The job: keep a stepper motor's windings off the stator steel and hold the end turns in shape while they are wound. One piece goes in from each end of the stack, so 40,000 a year.

From the axis, the stator has eight poles with stems 5.2 mm wide. The slots end on flats at 24.3 mm. The pole shoe's back is at 19.2 mm beside the stem and falls to 18.3 mm at 6.2 mm off the pole's centre line. The stack is 33 ±0.25 mm long.

Each pole gets 30 turns of wire 0.59 mm thick, in six layers 3.6 mm high. A 0.5 mm cord must pass under the end turns at a pole's middle to tie down a lead splice.

The bell leaves an octagonal room, 25.3 mm from axis to flat at the stack, closing in at 3 degrees a side and 5.8 mm deep. Keep clear of everything inside 18.5 mm radius. The winding runs at 80 C, from a 24 V supply.

Eight slot liners, eight pole plates and a rim come out of one mould as a single piece in PA6-GF30, which is stiff enough to take the pull of the wire at 80 C.

The liners reach 16.2 mm into the slots. Two insulators then leave 0.6 mm between them, and a short stack still cannot make them meet. At 24 V a film would insulate. Moulding sets the wall instead: 0.85 mm lets the plastic reach the end of a liner 16 mm deep. A draft of 0.55° frees it from the mould and eases it into the slot.

On the stack lie plates of 0.8 mm. Inner lips rise 3.6 mm above them, as high as the six layers, and an outer ring rises 3 mm, level with the fifth. The turns cannot slide inwards, and outwards only the top layer stands above the ring. The ring's flats are 24.7 mm from the axis, inside the bell. A 0.9 mm slot along each pole's middle lets the cord through. Small pins stand on the ring's eight corners.

The part in build123d (millimetres):

```python
"""Insulator. z = 0 lies on the stack; the liners reach into the slots, lips and ring hold the end turns."""

from math import cos, dist, radians, sin, sqrt, tan
from build123d import *

POLES = 8
STEM_W = 5.2
SLOT_BACK = 24.3
SHOE_BACK = 19.2
SHOE_TIP = (6.2, 18.3)
LINER_T, LINER_PLAY, LINER_L, LINER_END, LINER_DRAFT, RIDGE_H = 0.85, 0.03, 16.2, 5.7, 0.55, 0.25
PLATE_T, LIP_T, WALL_H = 0.8, 1.05, 3
RING_OUT, RING_T, CORD_SLOT_W = 24.7, 0.85, 0.9
PIN_D, PIN_H, PIN_AT = 1.2, 1.2, 26
COIL_BUILD = 3.6
UP = (Align.CENTER, Align.CENTER, Align.MIN)


def turned(points, angle):
    """Points (x, y) or (x, y, corner radius), turned about the axis."""
    c, s = cos(radians(angle)), sin(radians(angle))
    return [(x * c - y * s, x * s + y * c, *rest) for x, y, *rest in points]


def all_round(points, count):
    return [p for k in range(count) for p in turned(points, k * 360 / count)]


def mirrored(points):
    return [(-x, y, *rest) for x, y, *rest in reversed(points)]


def outline(points, plane=Plane.XY):
    """A face through points (x, y) or (x, y, corner radius)."""
    if sum(a[0] * b[1] - b[0] * a[1] for a, b in zip(points, points[1:] + points[:1])) < 0:
        points = points[::-1]
    with BuildSketch() as sketch:
        Polygon(*[p[:2] for p in points], align=None)
        for radius in sorted({p[2] for p in points if p[2:]}):
            corners = [p[:2] for p in points if p[2:] == (radius,)]
            fillet([v for v in sketch.vertices() if any(dist((v.X, v.Y), c) < 1e-6 for c in corners)], radius)
    return plane * sketch.sketch


def level(z):
    return Plane.XY.offset(z)


def lean(height, angle):
    return height * tan(radians(angle))


def octagon(apothem, *radius):
    return all_round([(lean(apothem, 180 / POLES), apothem, *radius)], POLES)


def slot_wall(inset, end):
    """From the top pole's shoe along its stem to the middle of the slot's back, standing inset off the steel."""
    slope = (SHOE_BACK - SHOE_TIP[1]) / (SHOE_TIP[0] - STEM_W / 2)
    stem, back = STEM_W / 2 + inset, SLOT_BACK - inset
    shoe = [(x, SHOE_BACK - slope * (x - STEM_W / 2) + inset * sqrt(1 + slope**2)) for x in (end, stem)]
    return [*shoe, (stem, back), (lean(back, 180 / POLES), back)]


def both_poles(wall):
    """That wall, carried on round the slot to the next pole's shoe."""
    return wall + turned(mirrored(wall[:-1]), -360 / POLES)


def liner_walls(depth):
    """Outer face, inner face and the two ridges of a slot liner, at a depth in the stack.

    The ridges run slantwise over its edges at the slot's mouth; the mould parts there."""
    inset, share = LINER_PLAY + lean(depth, LINER_DRAFT), 0.05 + 0.9 * depth / LINER_L
    wall = lambda thickness, back: both_poles(slot_wall(inset + thickness, LINER_END + RIDGE_H - back))
    ridges = wall(share * LINER_T, 0)
    return wall(0, share * RIDGE_H), wall(LINER_T, (1 - share) * RIDGE_H), (ridges[0], ridges[-1])


inner = slot_wall(LINER_PLAY + LINER_T, LINER_END)
outer = slot_wall(LINER_PLAY + LINER_T - LIP_T, LINER_END)
cord, ring_in = CORD_SLOT_W / 2, RING_OUT - RING_T
lip = [(cord, outer[1][1]), outer[1], outer[0], inner[0], inner[1], (cord, inner[1][1])]
plate = [*lip[:3], *inner, (lean(RING_OUT, 180 / POLES), RING_OUT), (0, RING_OUT), (0, ring_in), (cord, ring_in)]
with BuildPart() as pole:
    extrude(outline(plate), PLATE_T)
    crown = [e for e in pole.faces().sort_by(Axis.Z)[-1].edges() if abs(e.center().X - inner[1][0]) < 1e-6]
    chamfer(crown, 0.2)
    extrude(outline(lip, level(PLATE_T - 0.3)), COIL_BUILD + 0.3, taper=1)
    mirror(about=Plane.YZ)
with BuildPart() as liner:
    ends = {-depth: liner_walls(depth) for depth in (0, LINER_L)}
    loft([outline([first, *back, last, *face[::-1]], level(z)) for z, (back, face, (first, last)) in ends.items()], ruled=True)
with BuildPart() as insulator:
    extrude(outline(octagon(RING_OUT), level(PLATE_T)), WALL_H, taper=1)
    extrude(outline(octagon(ring_in), level(PLATE_T)), WALL_H, taper=-1, mode=Mode.SUBTRACT)
    with PolarLocations(0, POLES):
        add(pole.part)
        add(liner.part)
    with Locations(level(PLATE_T)), PolarLocations(PIN_AT, POLES, 180 / POLES):
        Cone(PIN_D / 2, PIN_D / 2 - 0.07, WALL_H + PIN_H, align=UP)

result = insulator.part
```
